A rental robot's battery gets swapped in the field by people in a hurry, so it needs a bed that it drops into and can't slide out of.

The pack is 180 long (x), 280 wide (y) and 100 high, and weighs 8 kg. Its middle is your datum. The hull's floor below has M4 threads at x=±68, y=±157 and M5 threads at x=0, y=±159. A strap over the pack holds it down and sideways. Its feet, 50 wide, stand on your part from y=±141 to ±169, and its thumb screws go through to the M5 threads. Fore and aft the pack is yours to hold.

Room is x=±96 and y=±174. Reckon with 5 g when the machine is dropped into a van, so 390 N. 300 a year.

Two upturned lips are all the pack needs fore and aft, since the strap does the rest. So it's a channel in 2 mm 5052, laser cut and folded twice.

The lips stand 184 mm apart inside. With an inside radius of 2, the flat between the bends is just 180, so the pack sits flat when it stands in the middle. It then has 2 mm to each lip and drops in easily. Off the middle, its lower edge climbs a curve, by 0.3 mm when it's 1 mm off.

The lips are 22 high. If the 390 N act at the very top of one, over the pack's 280 mm, the bend sees 46 MPa, well below yield.

Across the hull the channel is 340 long. That leaves 30 mm beyond the pack at each end, where the strap's feet stand and the four M4 screws can be reached. The sheet stays bare.

The model, in FreeCAD:

```python
"""Battery tray. x and y count from the pack's middle, z from the tray's underside."""

import FreeCAD as App
import Part
from FreeCAD import Vector

SIDES = (-1, 1)  # right, left
CLEAR = {3: 3.4, 4: 4.5, 5: 5.5, 6: 6.6, 8: 9, 12: 12.5}
BATTERY = (180, 280, 100)
SHEET_T, SHEET_R = 2, 2
BED_W, BED_LIP, BED_SCREWS = 340, 22, [(i * 68, j * 157) for i in SIDES for j in SIDES]
STRAP_SCREW_Y = 159


def bend_edges(shape, z):
    """The long edges along y at height z."""
    return [e for e in shape.Edges if abs(e.CenterOfMass.z - z) < 1e-4 and abs(e.BoundBox.YLength - BED_W) < 1e-4]


BED_X = BATTERY[0] / 2 + SHEET_R + SHEET_T
BED_HOLES = [*((x, y, CLEAR[4]) for x, y in BED_SCREWS), *((0, s * STRAP_SCREW_Y, CLEAR[5]) for s in SIDES)]

tray = Part.makeBox(2 * BED_X, BED_W, BED_LIP, Vector(-BED_X, -BED_W / 2, 0))
tray = tray.cut(Part.makeBox(2 * (BED_X - SHEET_T), BED_W + 2, BED_LIP, Vector(-BED_X + SHEET_T, -BED_W / 2 - 1, SHEET_T)))
tray = tray.makeFillet(SHEET_R, bend_edges(tray, SHEET_T))
tray = tray.makeFillet(SHEET_R + SHEET_T, bend_edges(tray, 0))
tray = tray.cut([Part.makeCylinder(d / 2, SHEET_T + 2, Vector(x, y, -1)) for x, y, d in BED_HOLES])

result = tray
Part.show(result)
```
